Background: each driven wheel of a mower hangs on a short shaft that also takes the torque from a planetary gearbox. All positions are distances outward from the mower's centre plane.

- Gearbox output: a 12.06 mm bore with flats 9.06 apart, from 129.5 to 140.
- Two 6901 bearings (12 × 24 × 6) at 144 to 150 and 156 to 162, with a spacer between their inner rings. The shaft must hold them endwise.
- Lip seal for a 15 mm shaft, at 164 to 169.
- Wheel hub: hexagon socket 17.2 across flats from 174 to its floor at 194. An M8 bolt pulls it on and reaches 10.5 mm into the shaft.
- Torque 15 N m at peak; up to 152 N across the shaft at 190, and 62 N sideways at the tread (radius 125).
- Wet grass and mud outside the seal.
- 6,000 a year.

Starting from 17 mm hexagon bar, the wheel's drive is there already, and only the rest needs machining. Stainless 303 cuts freely and does not rust under the seal's lip.

The shaft runs from 130 to 194. Its 12 mm journal ends in a shoulder at 162, against which the outer bearing sits; a circlip in a groove at 142.7 to 144 holds the inner one. A short ramp leads the seal onto its 15 mm land, and the hexagon begins at 171.

Two flats, 9 mm apart and 10 mm long, enter the gearbox. They are the weakest section: even a 9 mm round would see 16 × 15,000 / (π × 9³) = 105 MPa in shear, below the bar's shear yield of about 130. Bending at the outer bearing is 152 × 31 + 62 × 125 = 12.5 N m, or 73 MPa. The M8 thread is 15 mm deep, so the bolt clamps before it bottoms.

The part in CadQuery (millimetres):

```python
"""Wheel shaft. From 17 mm hexagon bar; its inner end has two flats for the gearbox."""

import math
import cadquery as cq

GEAR_FACE = 142
BEARING_X = (144, 156)
LAND_D = 15
HEX_AF, HEX_FROM, SHAFT_END, SHAFT_FROM, DRIVE_AF = 17, 171, 194, 130, 9


def turned(corners):
    """A half section (radius, z) revolved about Z."""
    return cq.Workplane("XZ").polyline(corners).close().revolve(360, (0, 0), (0, 1))


def drilled(d, mouth, way, depth, drill_d=None, drill_depth=None):
    """A blind hole on the Z axis with the drill's point; a tapped one is d across for its thread's depth."""
    r, end = (drill_d or d) / 2, drill_depth or depth
    steps = [(0, 0), (d / 2, 0), (d / 2, depth), *([(r, depth), (r, end)] if drill_d else []), (0, end + r / math.tan(math.radians(59)))]
    return turned([(x, mouth + way * z) for x, z in steps])


CIRCLIP_X = BEARING_X[1] + 6
SHAFT_PROFILE = [(0, SHAFT_FROM), (5.5, SHAFT_FROM), (6, SHAFT_FROM + 0.5), (6, BEARING_X[0] - 1.3), (5.7, BEARING_X[0] - 1.3), (5.7, BEARING_X[0]),
    (6, BEARING_X[0]), (6, CIRCLIP_X), (7.2, CIRCLIP_X), (LAND_D / 2, CIRCLIP_X + 0.8), (LAND_D / 2, HEX_FROM), (10, HEX_FROM), (10, SHAFT_END - 1.6),
    (8.4, SHAFT_END), (0, SHAFT_END)]
FLATS_TO, BOLT_DEPTH, BOLT_DRILL = GEAR_FACE - 2, 15, 19

inner_end = cq.Workplane("XY", origin=(0, 0, SHAFT_FROM))
hexagon = inner_end.polygon(6, 2 * HEX_AF / math.sqrt(3)).extrude(SHAFT_END - SHAFT_FROM)
flats = (
    inner_end.pushPoints([(0, side * (DRIVE_AF / 2 + 9) / 2) for side in (1, -1)])
    .rect(18, 9 - DRIVE_AF / 2)
    .extrude(FLATS_TO - SHAFT_FROM)
)

shaft = (
    turned(SHAFT_PROFILE)
    .intersect(hexagon)
    .cut(flats)
    .cut(drilled(8, SHAFT_END, -1, BOLT_DEPTH, 6.8, BOLT_DRILL))
)

result = shaft
```
